- Carries a drone's two forward cameras and joins the front ends of its payload rods.
- Datum: midway between the rod axes; x across, z up. The rods are 8 mm in diameter, at x ±30, and are bonded in from behind.
- Cameras: 12 mm round, 16 mm long, at x ±50, facing straight ahead. Their views must stay parallel and level, since distance is worked out from the pair.
- Each camera has a 4 mm boss at its back, 3.3 mm below its axis, where the lead leaves.
- A 13.6 x 1.2 mm glass window seals each camera from rain.
- Landing shock: about 40 times gravity.
- 300 a year.

Parallel cameras decide the process. Both seats are bored in one milling set-up from one piece of 6061, so nothing between them can shift. An off-centre 4 mm hole behind each seat takes the camera's boss and sets it level.

Each barrel is 17 mm across and 22 mm long. The camera sits 3 mm from the back and ends at 19 mm; the window's 14 mm recess begins at 20 mm, so the glass clears the lens by 1 mm. The wall is 2.5 mm round the camera and 1.5 mm round the glass.

The bar between the barrels is 10 mm thick and 12 mm high. The rod sockets are 8.2 mm wide, for a bond, and 8 mm deep, which leaves a 2 mm floor. Their axes lie 2 mm below the cameras', so the bar dips 3 mm at its middle. At the rods this leaves about 2.0 mm of metal above each socket and 1.8 mm below it.

CAD program (build123d, mm):

```python
"""Vision bar. Origin midway between the camera axes, on the bar's back and 2 mm above the rod axes; x across, y up, z straight ahead."""

from build123d import *

RAIL_X = 30
BAR_T, BAR_H, BAR_SAG, BAR_RISE, BAR_BLEND = 10, 12, 3, 2, 3.5
RAIL_SEAT, RAIL_SEAT_D = 8, 8.2
EYE_X, BARREL_D, BARREL_L = 50, 17, 22
CAMERA_D = 12
CAMERA_SEAT = 3
CAMERA_LEAD_D, CAMERA_KEY = 4, -3.3  # the boss round its lead is off centre and sets each camera level
PANE_D = 14
PANE_SEAT = 2
LOW = (Align.CENTER, Align.CENTER, Align.MIN)
HIGH = (Align.CENTER, Align.CENTER, Align.MAX)


def drilled(points, d):
    """Through holes along z, as a list of cutting tools."""
    return [Solid.make_cylinder(d / 2, 1000, Plane((x, y, -500))) for x, y in points]


BARRELS = [(EYE_X, 0), (-EYE_X, 0)]
CAMERA_LEADS = [(x, y + CAMERA_KEY) for x, y in BARRELS]
RAIL_SEATS = [(RAIL_X, -BAR_RISE), (-RAIL_X, -BAR_RISE)]


def bar_outline():
    with BuildSketch() as outline:
        with BuildLine():
            for y in (BAR_H / 2, -BAR_H / 2):
                ThreePointArc((-EYE_X, y), (0, y - BAR_SAG), (EYE_X, y))
            for x in (EYE_X, -EYE_X):
                Line((x, -BAR_H / 2), (x, BAR_H / 2))
        make_face()
        with Locations(*BARRELS):
            Circle(BARREL_D / 2)
        fillet(outline.vertices().filter_by(lambda v: abs(v.X) < EYE_X and abs(v.Y) > 1), BAR_BLEND)
    return outline.sketch


with BuildPart() as bar:
    extrude(bar_outline(), BAR_T)
    with Locations(*BARRELS):
        Cylinder(BARREL_D / 2, BARREL_L, align=LOW)
    with Locations(*[(x, y, BARREL_L) for x, y in BARRELS]):
        Cylinder(PANE_D / 2, PANE_SEAT, align=HIGH, mode=Mode.SUBTRACT)
        Cylinder(CAMERA_D / 2, BARREL_L - CAMERA_SEAT, align=HIGH, mode=Mode.SUBTRACT)
    add(drilled(CAMERA_LEADS, CAMERA_LEAD_D), mode=Mode.SUBTRACT)
    with Locations(*RAIL_SEATS):
        Cylinder(RAIL_SEAT_D / 2, RAIL_SEAT, align=LOW, mode=Mode.SUBTRACT)

result = bar.part
```
